- Last gear of a small worm gearbox that pulls a blind's chain; it turns the output shaft.
- Driven by a 13-tooth pinion: module 0.7, 20° pressure angle, profile shift +0.3, centre distance 16.1. Reduction 33 to 13.
- Shaft seat: 7.92 diameter with a flat 3.16 from the axis. A 9.6 collar is the axial datum, and the gear goes on toward it.
- From the collar, the pinion's teeth cover the first 7.6; there a larger gear begins, which must not be touched.
- The case leaves a radius of 12.8.
- Up to 1.9 N m, reversing, in lithium grease.
- Bonding with retaining compound is available.
- 50,000 a year.

At 1.9 N m the teeth carry 1900 / 11.55 = 165 N. I make the gear 7 mm wide, which uses the space beside the collar and leaves 0.6 mm to the next gear. The negative profile shift and the backlash leave the teeth 1.12 mm thick at the root, and a load at the tip acts 1.31 mm above it, so the root stress is 6 × 165 × 1.31 / (7 × 1.12²) = 148 MPa. That is too much for plastic teeth, but comfortable for hardened sintered steel, and pressing forms all 33 teeth and the D bore in one stroke.

A profile shift of -0.3 balances the pinion's +0.3 and keeps the 16.1 mm centres. The tips then lie at a radius of 12.04 mm, inside the case's 12.8.

The bore is 8 mm with its flat 3.2 mm from the axis. The flat transmits the torque and the clearance takes the compound. That is also why the gear stays dry: oil in the pores would spoil the bond. A lead-in at the collar end starts it on the shaft.

CAD program (build123d, mm):

```python
"""Output gear."""

import math
from build123d import *

HEIGHT = 162
AXLE = (0, HEIGHT - 17.4)
COARSE_MODULE = 0.7
PRESSURE_ANGLE = 20
BACKLASH = 0.07
SHIFT = 0.3
LAST_PINION_TEETH = 13
OUTPUT_TEETH = 33
CLUSTER_X = -3.5
LAST_CENTRES = COARSE_MODULE * (LAST_PINION_TEETH + OUTPUT_TEETH) / 2
CLUSTER = (CLUSTER_X, AXLE[1] - math.sqrt(LAST_CENTRES**2 - CLUSTER_X**2))
OUTPUT_WIDTH = 7
TO_CLUSTER = math.degrees(math.atan2(CLUSTER[1] - AXLE[1], CLUSTER_X))
SINTER_CHAMFER, SINTER_LAND = 0.25, 0.15  # each chamfer ends on a land, so that no punch has a feather edge
SEAT = 8
SEAT_FLAT = 3.2


def span(x0, x1, z0, z1, radius=0, mode=Mode.ADD):
    """A rectangle between its edges, in the open sketch."""
    with Locations(((x0 + x1) / 2, (z0 + z1) / 2)):
        if radius:
            RectangleRounded(abs(x1 - x0), abs(z1 - z0), radius, mode=mode)
        else:
            Rectangle(abs(x1 - x0), abs(z1 - z0), mode=mode)


def d_shape(diameter, flat):
    """A circle with a flat on its -y side."""
    with BuildSketch() as sketch:
        Circle(diameter / 2)
        span(-diameter, diameter, -diameter, -flat, mode=Mode.SUBTRACT)
    return sketch.sketch


def gear_shape(module, teeth, first_tooth, shift=0):
    """Involute teeth with rounded roots; first_tooth is the angle at which one of them points."""
    alpha = math.radians(PRESSURE_ANGLE)
    pitch = module * teeth / 2
    base, tip, root = pitch * math.cos(alpha), pitch + module * (1 + shift), pitch - module * (1.25 - shift)
    foot = root + 0.22 * module
    thickness = module * (math.pi / 2 + 2 * shift * math.tan(alpha)) - BACKLASH

    def flank(radius, side, tooth):
        roll = math.acos(min(base / radius, 1))
        half = thickness / 2 / pitch + math.tan(alpha) - alpha - math.tan(roll) + roll
        return Vector(radius, 0).rotate(Axis.Z, tooth + side * math.degrees(half))

    radii = [foot + (tip - foot) * k / 5 for k in range(6)]
    step, edges = 360 / teeth, []
    for tooth in (first_tooth + k * step for k in range(teeth)):
        rising, falling = ([flank(r, side, tooth) for r in radii] for side in (-1, 1))
        edges += [
            Edge.make_spline(rising),
            Edge.make_three_point_arc(rising[-1], Vector(tip, 0).rotate(Axis.Z, tooth), falling[-1]),
            Edge.make_spline(falling[::-1]),
            Edge.make_three_point_arc(falling[0], Vector(root, 0).rotate(Axis.Z, tooth + step / 2), flank(foot, -1, tooth + step)),
        ]
    return Face(Wire(edges))


with BuildPart() as gear:
    extrude(gear_shape(COARSE_MODULE, OUTPUT_TEETH, TO_CLUSTER, -SHIFT), amount=OUTPUT_WIDTH)
    extrude(d_shape(SEAT, SEAT_FLAT), amount=OUTPUT_WIDTH, mode=Mode.SUBTRACT)
    lead_in = SINTER_CHAMFER + SINTER_LAND
    extrude(d_shape(SEAT + 2 * lead_in, SEAT_FLAT + lead_in), amount=SINTER_CHAMFER, taper=45, mode=Mode.SUBTRACT)

result = gear.part
```
